On each side of a robot truck a wheel arm rocks on a pin held between an upright frame rail and a separate upright lug. Both stand on a 5 mm steel base plate. The lug stands alone and has to be braced to the rail.

What the brace must respect, with heights from the base plate's top:
- Rail and lug are 5 mm steel, and their facing sides are 60.8 apart.
- The pin's axis is at 50.
- The arm's lower edge passes at 20 and rocks 3 degrees each way about the pin. Keep at least 4 clear.
- In a skidding turn the arm pushes the lug sideways with up to 450 N at the pin's height.
- Two per robot, 400 a year, used indoors.

A lone 5 mm lug pushed sideways bends at its foot and takes the thin base plate with it. A short bar across the gap, welded to rail, lug and plate, stiffens all three where the moment is.

The arm limits the height. I make the bar 15 high, 5 under the arm at rest. The bar reaches only 10 from the pin's axis, so 3 degrees of rocking takes about 0.5 of that.

At 10 thick its section modulus is 10 x 15² / 6 = 375 mm³. The push gives 450 N x 50 mm = 22.5 N m. If the bar took all of it, with no help from the plate, the stress would be 60 MPa, well inside S235.

It is a plain block, 60.8 long to fill the gap, laser-cut from 10 mm plate. Plain ends suit the fillet welds.

CAD program (CadQuery, mm):

```python
"""Pivot tie. Runs under the rocker from the rail to the pivot lug.

Drawn lying down: x spans the gap, y is the height above the base plate's top, and z is the thickness.
"""

import cadquery as cq

FRAME_T = 5
RAIL_X = 149
TIE_T, TIE_H = 10, 15
BOSS_L = 54
END_PLAY = 0.4
BUSH_FLANGE_T = 3
BOSS_X = RAIL_X + FRAME_T + END_PLAY + BUSH_FLANGE_T
LUG_X = BOSS_X + BOSS_L + BUSH_FLANGE_T + END_PLAY

tie = cq.Workplane("XY").box(
    LUG_X - RAIL_X - FRAME_T, TIE_H, TIE_T, centered=(True, False, False)
)

result = tie
```
